Driven directly by a 2 W motor, this rotor blows air forward out of a desk fan at up to 2,200 rpm, anticlockwise seen from the front. The datum is the front face of the motor's 28 mm rotor. A 3 mm shaft with a 3.2 mm knurl projects 5 mm from it. The guard round the blades leaves a radius of 68.4 mm. The front guard begins 9 mm ahead, and parts on a light board end 9.2 mm behind. That board's LEDs must shine forward through the blades as a night light. 100,000 a year are needed.

Light has to pass, so the material is uncoloured polypropylene, which also stands being pressed over a knurl. It is injection-moulded and fed at the centre, so that all blades fill alike and balance is good.

Seven blades span 38° each out of 51.4°. No blade overlaps the next, so a plain two-part mould can open along the axis. The cup's outside widens by 1° toward the rear, which frees the front mould half. Behind the blades, where only the rear half can form it, the same slope would hook that half by up to about 0.17 mm on the radius. There the outside narrows by 0.5° toward the rear instead, which leaves about 0.82 mm of wall at the rim. The sides of these reliefs slant by at least 8°, so that the mould halves meet there without rubbing. The tips run at 66.5 mm radius, 1.9 mm inside the guard's limit. The blades flatten from about 39° at the hub to 11° at the tip, which is a constant pitch of 82 mm per turn. Measured along the axis, they thin from about 1.2 mm to 0.75 mm outward.

The hub is a 32 mm cup with a 1.1 mm wall that covers the rotor with about 1 mm to spare. Inside, a 6 mm boss with a 2.95 mm bore presses onto the shaft until it seats on the rotor. The knurl carries the torque of 2 / 230 = 0.009 N·m.

CAD program (CadQuery, mm):

```python
"""Impeller. z runs forward from the hub's front face, 6.5 mm ahead of the front face of the motor's rotor.

MOTOR_Z and SPINNER_Z are measured from the front of the guard's bars.
"""

import math
import cadquery as cq

BOSS_DRAFT = 1
MOTOR_Z = -25
MOTOR_H = 11.5
SHAFT_D = 3
SHAFT_BORE = 2.95
SHAFT_LEAD = 0.5
BLADES, BLADE_R, BLADE_SPAN, BLADE_RISE, BLADE_CAMBER, BLADE_T = 7, 66.5, 38, 10, 1.5, 0.75
BLADE_ROOT_T, LEADING_ROUND, TRAILING_ROUND = 1.2, 16, 8
SPINNER_R, SPINNER_Z, SPINNER_H, SPINNER_WALL = 16, -7, 14.5, 1.1


def tan(angle):
    return math.tan(math.radians(angle))


BLADE_ENDS = (SPINNER_R - 4, BLADE_R + 1)


def posts(d, start, end, draft=BOSS_DRAFT):
    """Drafted round posts or holes along z: d across at start, wider toward end."""
    high = abs(end - start)
    cone = cq.Solid.makeCone(
        d / 2, d / 2 + high * tan(draft), high, cq.Vector(0, 0, start), cq.Vector(0, 0, end - start)
    )
    return cq.Workplane(obj=cone)


def blade_line(x, lift=0):
    """Trailing edge, crest and leading edge of a blade's back, x from the axis."""
    half, top = x * tan(BLADE_SPAN / 2 + 2), lift + BLADE_RISE + 0.7 - SPINNER_H
    return [(-half, top), (0, top - BLADE_RISE / 2 - BLADE_CAMBER), (half, top - BLADE_RISE)]


sections = []
for x, thick in zip(BLADE_ENDS, (BLADE_ROOT_T, BLADE_T)):
    back, front = blade_line(x), blade_line(x, thick)
    section = (
        cq.Workplane("YZ", origin=(x, 0, 0))
        .spline(back)
        .lineTo(*front[-1])
        .spline(front[-2::-1], includeCurrent=True)
        .close()
    )
    sections.append(section.val())

tip_x = BLADE_R * math.cos(math.radians(BLADE_SPAN / 2))
tip_y = BLADE_R * math.sin(math.radians(BLADE_SPAN / 2))
petal = (
    cq.Workplane("XY")
    .moveTo(0, 0)
    .lineTo(tip_x, -tip_y)
    .threePointArc((BLADE_R, 0), (tip_x, tip_y))
    .close()
    .extrude(-SPINNER_H)
    .edges(">Y")
    .fillet(LEADING_ROUND)
    .edges("<Y")
    .fillet(TRAILING_ROUND)
)
blade = cq.Workplane(obj=cq.Solid.makeLoft(sections, True)).intersect(petal)

# Behind each blade the rear mould half forms the cup, so there the outside narrows toward the rear.
# The relief's top edge is hidden in the blade, and its sides slant for the mould halves to meet on.
relief = (
    cq.Workplane("YZ", origin=(BLADE_ENDS[0], 0, 0))
    .polyline([(-5.2, -4), (-2.6, -7.3), (0, -9.6), (5.1, -12.9), (6.2, -SPINNER_H), (-6.7, -SPINNER_H)])
    .close()
    .extrude(5)
    .cut(posts(2 * SPINNER_R - 0.1, -SPINNER_H, 0, 0.5))
)

part = posts(2 * SPINNER_R, 0, -SPINNER_H).faces(">Z").edges().fillet(1.8)
for i in range(BLADES):
    turn = (0, 0, 0), (0, 0, 1), i * 360 / BLADES
    part = part.cut(relief.rotate(*turn)).union(blade.rotate(*turn))
part = part.cut(posts(2 * (SPINNER_R - SPINNER_WALL), -SPINNER_WALL, -SPINNER_H))

# The boss is pressed over the shaft's knurl until it seats on the rotor
boss = (
    posts(2 * SHAFT_D, MOTOR_Z + MOTOR_H - SPINNER_Z, -SPINNER_WALL)
    .faces("<Z")
    .workplane()
    .hole(SHAFT_BORE)
    .faces("<Z")
    .edges(cq.selectors.RadiusNthSelector(0))
    .chamfer(SHAFT_LEAD)
)

result = part.union(boss)
```
